- Radar dish on the head of a wind-up tin robot; it should read as an open aerial from across a room.
- Turns by hand about its own centre on a 2.4 mm brass spigot and must stay where it is left.
- A 5 mm hub shoulder bears on its front. Behind it sits a bowed washer, 4.6 mm across. Both need a flat seat.
- Datum is the centre of the rear seat. The axis points 18° above level, and the flat top of the head's dome is 8.2 mm below the datum. With its long side level, the dish must pass above that top.
- A fingertip on the rim gives 18 N mm at the hub.
- Dry indoor use; 50,000 a year.

The dish has to look like a lattice yet turn smoothly, so I pierce and form it from 0.4 mm DC01 and nickel it. It is an oval of 30.6 × 16.6 mm. With the long side level, the lower edge is 8.3 × cos 18° = 7.9 mm below the centre, just above the dome's top.

The bowl follows an 80 mm radius and is about 1 mm deep. The middle 5 mm stays flat, so hub and washer bear evenly. The hole is 2.5 mm, 0.1 mm over the spigot.

Twelve openings make the lattice: eight four-sided and four three-sided. Bars and rim are at least 1.3 mm wide, three times the sheet, which suits piercing. The narrowest bar at the hub is 2.4 mm. If it alone carried the fingertip load, it would see 18/(2.4 × 0.4²/6) = 280 MPa, enough to bend it for good. The rim and the other bars share the load, but it is to be tested.

CAD program (build123d, mm):

```python
"""Dish."""

from math import radians, sqrt, tan
from build123d import *

PLAY = 0.1  # of a pin in its punched hole
DISH_L = 30.6
DISH_W = 16.6
DISH_T = 0.4
DISH_SPHERE = 80
DISH_WINDOWS = [[(1.2, 2.4, 0.5), (4, 1.5, 0.5), (4, 5.7, 0.5), (1.2, 5.9, 0.5)], [(6, 1.4, 0.5), (8.8, 1.3, 0.5), (8.8, 5, 0.5), (6, 5.5, 0.5)],
                [(11, 0.9, 0.35), (13.9, 0.9, 0.35), (11, 4, 0.35)]]  # of one quarter
HUB_D = 5
SPIGOT_D = 2.4


def outline(corners):
    """A polygon of corners (x, y) or (x, y, radius)."""
    edges, ends = [], []
    for (x, y, *radius), (a, b) in zip(corners, turns(corners)):
        run = radius[0] * tan(radians(a.get_angle(b) / 2)) if radius else 0
        ends.append((Vector(x, y) - a * run, Vector(x, y) + b * run))
        if run:
            edges.append(Edge.make_tangent_arc(ends[-1][0], a, ends[-1][1]))
    edges += [Edge.make_line(p[1], q[0]) for p, q in zip(ends, ends[1:] + ends[:1]) if (p[1] - q[0]).length > 1e-6]
    return filled(edges)


def filled(edges):
    face = Face(Wire(edges))
    return face if face.normal_at().Z > 0 else -face


def turns(points):
    """The directions before and after each point of a closed run."""
    spots = [Vector(p[:2]) for p in points]
    ways = [(b - a).normalized() for a, b in zip(spots, spots[1:] + spots[:1])]
    return list(zip(ways[-1:] + ways[:-1], ways))


def dish_section(z0, z1):
    """Half section of the bowl: flat under the hub at z0 and z1, then two arcs that rise from the hub's edge."""
    reach = DISH_L / 2 + 3
    sag = DISH_SPHERE - sqrt(DISH_SPHERE ** 2 - (reach - HUB_D / 2) ** 2)
    with BuildSketch(Plane.XZ) as section:
        with BuildLine():
            Polyline((HUB_D / 2, z0), (0, z0), (0, z1), (HUB_D / 2, z1))
            for z in (z0, z1):
                TangentArc((HUB_D / 2, z), (reach, z + sag), tangent=(1, 0))
            Line((reach, z0 + sag), (reach, z1 + sag))
        make_face()
    return section.sketch


def dish_windows():
    return [[(sx * x, sy * y, r) for x, y, r in window] for window in DISH_WINDOWS for sx in (-1, 1) for sy in (-1, 1)]


with BuildPart() as dish:
    revolve(dish_section(0, DISH_T), Axis.Z)
    with BuildSketch():
        Ellipse(DISH_L / 2, DISH_W / 2)
        Circle((SPIGOT_D + PLAY) / 2, mode=Mode.SUBTRACT)
        for window in dish_windows():
            add(outline(window), mode=Mode.SUBTRACT)
    extrude(amount=DISH_W, mode=Mode.INTERSECT)

result = dish.part
```
